Each running wheel of a rubber-tracked mower has a pair of these, one on either side of its middle, to carry the track; that makes 4,800 a year. Measured along the axle from the wheel's middle, the steel hub has a 55 mm seat from 28 to 57 mm, with a 60 mm shoulder at 28, and the track beam's wall stands at 62 mm. The track's inner face runs 65 mm from the axle's centre, and its guide horns, 20 mm tall, pass between the pair and reach 25 mm from the middle. On a hump the 305 kg machine can rest on two wheels, about 750 N on each piece, in mud and grit.

At 4,800 a year a spun cup needs only a former, where a pressed one would need a die set. DC01 at 3 mm spins well and welds to the hub.

The flat disc has a 55.2 mm hole and sits against the hub's shoulder, 28 mm from the wheel's middle. The guide horns reach 25 mm, so they pass with 3 mm to spare, and a pair of discs keeps the track on line. The rim turns outward, away from the horns. It is 130 mm across and 30 mm deep, so it ends at 58 mm and clears the beam by 4 mm.

The bend has a 6 mm inside radius, 9 mm outside. That suits spinning and gives the horns a rounded edge to slide off. About 21 mm of straight rim is left to carry the rubber.

The model, in OpenSCAD:

```openscad
// Wheel cup. The disc's face on the hub's shoulder lies on z = 0, 28 mm from the wheel's middle; +z points outward, toward the beam's wall.

$fn = 180;

WHEEL_D = 130;
CUP_T = 3;
CUP_DEEP = 30;
CUP_R = 6;
HUB_SEAT_D = 55;

function arc(c, r, from, to, steps = 24) =
    [for (i = [0:steps]) let (a = from + (to - from) * i / steps) c + r * [cos(a), sin(a)]];

// Section of a folded sheet: a floor from x = r_in to r_out, then a wall up to h, with inner bend radius r.
module folded(r_in, r_out, h, t, r) {
    bend = [r_out - t - r, t + r];
    polygon(concat(
        [[r_in, 0]],
        arc(bend, r + t, -90, 0),
        [[r_out, h], [r_out - t, h]],
        arc(bend, r, 0, -90),
        [[r_in, t]]
    ));
}

rotate_extrude()
    folded(HUB_SEAT_D / 2 + 0.1, WHEEL_D / 2, CUP_DEEP, CUP_T, CUP_R);
```
